- Four cooling-water pipes end as plain tube, 25 mm outside with a 2.5 mm wall. Rubber hoses are pushed over these ends, and could slip off a smooth pipe. This part gives each end something for the hose to catch on.
- Datum: the pipe's end face. The hose has a 25 mm bore and covers the last 42 mm of the pipe. Its clip is 12 mm wide, with its middle 26 mm from the end.
- The part mustn't narrow the water's way or cut the rubber.
- Pressure: 3 bar, tested at 4.5 bar. That pushes the hose off with 0.45 MPa × 491 mm² = 221 N.
- The pipes belong to a welded steel cage that is stress relieved in a furnace with this part in place. Afterwards it lives in softened water.
- 240 a year.

A small ring round the outside of the pipe does it, since it leaves the bore free.

- It is turned from 304L bar, slipped over the pipe and fused to its end face. The low carbon content matters: ordinary stainless can lose its resistance to rust during the stress relief.
- The bore is 25.1 mm, so the ring slides onto the 25 mm pipe and still sits close enough to fuse.
- The ring is 6 mm long. From 26 mm at the tip it widens to 27 mm at half its length, so the hose climbs it gradually and stretches by 8%.
- The back is a square step, 1 mm above the pipe. The clip's near edge is 14 mm behind it and closes the hose on the plain pipe, so the hose can't slide over the step.
- Tumbling rounds the back edge, which would otherwise cut the rubber.

The model, in CadQuery:

```python
"""Hose bead 25."""

import cadquery as cq

HOSE_25 = (25, 36)
BEAD = (1, 0.5, 6)  # on each pipe end that takes a hose: height at its back and at its tip, length


def turned(outline):
    """A piece of the lathe from its half section (radius, z)."""
    return cq.Workplane("XZ").polyline(outline).close().revolve(360, (0, 0, 0), (0, 1, 0))


d = HOSE_25[0]

r, (back, tip, long) = d / 2, BEAD

result = turned([(r + 0.05, -long), (r + back, -long), (r + back, -long / 2), (r + tip, 0), (r + 0.05, 0)])
```
